A coil spring pushes a robot's driven wheel onto the floor. Its upper end needs an abutment that stands on the 3 mm steel floor plate and reaches out over the wheel opening.

Taken from the spring's vertical axis and the plate's top:
- The upper spring seat, 40 mm across, bears against a level face 75 mm up. An M6 screw on the axis holds the seat and a rubber stop.
- The plate ends 24 mm inboard of the axis; beyond that is the opening.
- A side wall stands 72 mm inboard.
- The tyre runs 33 mm outboard.
- Normal spring force is 70 N. When the wheel hits its stop, 500 N push upward.
- The abutment must come off to change the spring.

The maker needs 120 a year, protected against damp from floor cleaning.

Plate on one side and an opening on the other call for a Z: a foot on the plate, an upright at its edge and a shelf over the spring. I bend it from 5 mm S235, 60 mm wide, and powder coat it.

The upright's outer face stands 25 mm inboard of the spring's axis, clear of the 40 mm seat. The shelf ends 21 mm outboard, which leaves 12 mm to the tyre. Two M6 screws, 28 mm apart and 44 mm inboard of the axis, hold the foot, so the bridge lifts off for a new spring.

At the stop, 500 N × 44 mm = 22 N m bends the foot at its screw holes. There (60 − 13.2) × 5²/6 = 195 mm³ remain, so the stress is 113 MPa, about half the yield. The shelf sees about 55 MPa at the upright.

The holes are drilled after bending, so that bend tolerance doesn't shift the spring's axis against the foot.

The model, in CadQuery:

```python
"""Spring bridge. z = 0 is the ground and x = 0 the robot's middle, with x outboard: the spring's axis is at x = 182, y = 0, and the plate's top at z = 133."""

import cadquery as cq

FLOOR_Z, FLOOR_T = 130, 3
FLOOR_TOP = FLOOR_Z + FLOOR_T
WHEEL_D = 200
AXLE_Z = WHEEL_D / 2
ARM_X = 172
ARM_T = 20
ARM_MID = ARM_X + ARM_T / 2
ARM_TAIL = (105, 12)
SPRING_L = 90
SEAT_FLANGE = 3
SPRING_Z = AXLE_Z + ARM_TAIL[1] + SEAT_FLANGE
BRIDGE_T, BRIDGE_W, BRIDGE_XS, BRIDGE_SCREW = 5, 60, (120, 157, 203), (138, 14)
BRIDGE_Z = SPRING_Z + SPRING_L + SEAT_FLANGE
SIDES = (-1, 1)
CLEAR = {2: 2.4, 3: 3.4, 4: 4.5, 5: 5.5, 6: 6.6, 8: 9}


def top(z):
    return cq.Workplane("XY", origin=(0, 0, z))


foot, web, tip = BRIDGE_XS
bridge = (
    cq.Workplane("XZ")
    .polyline(
        [
            (tip, BRIDGE_Z),
            (web, BRIDGE_Z),
            (web, FLOOR_TOP),
            (foot, FLOOR_TOP),
            (foot, FLOOR_TOP + BRIDGE_T),
            (web - BRIDGE_T, FLOOR_TOP + BRIDGE_T),
            (web - BRIDGE_T, BRIDGE_Z + BRIDGE_T),
            (tip, BRIDGE_Z + BRIDGE_T),
        ]
    )
    .close()
    .extrude(BRIDGE_W / 2, both=True)
)

# Bends: the inner radius is the sheet's thickness
for x, z, radius in (
    (web, BRIDGE_Z, BRIDGE_T),
    (web - BRIDGE_T, BRIDGE_Z + BRIDGE_T, 2 * BRIDGE_T),
    (web - BRIDGE_T, FLOOR_TOP + BRIDGE_T, BRIDGE_T),
    (web, FLOOR_TOP, 2 * BRIDGE_T),
):
    bridge = bridge.edges(cq.selectors.NearestToPointSelector((x, 0, z))).fillet(radius)

bridge = (
    bridge.copyWorkplane(top(FLOOR_TOP + BRIDGE_T))
    .pushPoints([(BRIDGE_SCREW[0], s * BRIDGE_SCREW[1]) for s in SIDES])
    .hole(CLEAR[6], BRIDGE_T)
    .copyWorkplane(top(BRIDGE_Z + BRIDGE_T))
    .pushPoints([(ARM_MID, 0)])
    .hole(CLEAR[6], BRIDGE_T)
)

result = bridge
```
